- Holds the outer ring of a motor's rear bearing, 10 x 26 x 8, against its shoulder. Datum: shaft axis and the ring's outer face.
- The ring stands 0.15 mm proud of the floor of a 40 mm round recess in an aluminium bracket, and must be clamped without play.
- Three M2.5 tapped holes in that floor, on a 33 mm circle at 30, 150 and 270 degrees.
- A 12.5 mm hub turns through the middle, and the inner ring must stay free.
- The encoder base's skirt fills the recess from radius 18.4 outwards, down to 0.1 mm over the ring's face. Three slots in it, 10 mm wide, leave room at the tapped holes.
- Two screw tips from the encoder above end 1.5 mm over the ring's face, at (±11.6, -10.3).
- Thrust to hold: 133 N outwards, from 98 N on the shaft and 35 N of preload.
- Dry, about 100 °C. Yearly need: 50,000.

A flat ring with three ears does this, pierced and blanked in one die. Galvanised DX51D needs no plating afterwards; tumbling takes off the burr.

The 22.5 mm bore overlaps the 26 mm outer ring by 1.75 mm a side and stays clear of the inner one. The ring is 29 mm outside. Its ears are 9 wide and reach radius 19.6, inside the 40 mm recess, with 0.5 mm a side in the skirt's slots. The two screw tips come down between them.

The plate is 1.2 mm thick, so that it gives. As the screws go down, the ears bend over the 0.15 mm step and take up its tolerance. Across a 2.9 mm hole an ear is 6.1 wide; at 140 MPa yield it bends fully at 6.1 × 1.2² / 4 × 140 = 307 N mm. With 3.5 mm from screw to ring that is 88 N, or 263 N for three, about twice the thrust. Since the ears take a set, a removed plate should be replaced.

The part in FreeCAD (millimetres):

```python
"""Bearing retainer."""

import math
import FreeCAD as App
import Part
from FreeCAD import Vector

M25_CLEAR = 2.9
SHOULDER_D = 22.5
RETAINER_D, RETAINER_EAR_R, RETAINER_EAR_W, RETAINER_T, RETAINER_PCD, RETAINER_START = 29, 19.6, 9, 1.2, 33, 30


def polar(r, angle):
    return r * math.cos(math.radians(angle)), r * math.sin(math.radians(angle))


RETAINER_SPOTS = [polar(RETAINER_PCD / 2, RETAINER_START + 120 * k) for k in range(3)]

# The disc's seam is turned into the first ear, where the fuse removes it
plate = Part.makeCylinder(RETAINER_D / 2, RETAINER_T).rotated(Vector(0, 0, 0), Vector(0, 0, 1), RETAINER_START)
ear = Part.makeBox(RETAINER_PCD / 2, RETAINER_EAR_W, RETAINER_T, Vector(RETAINER_PCD / 4, -RETAINER_EAR_W / 2, 0))
ears = [ear.rotated(Vector(0, 0, 0), Vector(0, 0, 1), RETAINER_START + 120 * k) for k in range(3)]
plate = plate.multiFuse(ears).removeSplitter()
plate = plate.common(Part.makeCylinder(RETAINER_EAR_R, RETAINER_T)).removeSplitter()

corners = [e for e in plate.Edges if e.BoundBox.ZLength > RETAINER_T / 2]
plate = plate.makeFillet(1.5, corners)

plate = plate.cut(Part.makeCylinder(SHOULDER_D / 2, RETAINER_T))
for x, y in RETAINER_SPOTS:
    plate = plate.cut(Part.makeCylinder(M25_CLEAR / 2, RETAINER_T, Vector(x, y, 0)))

result = plate.removeSplitter()
Part.show(result)
```
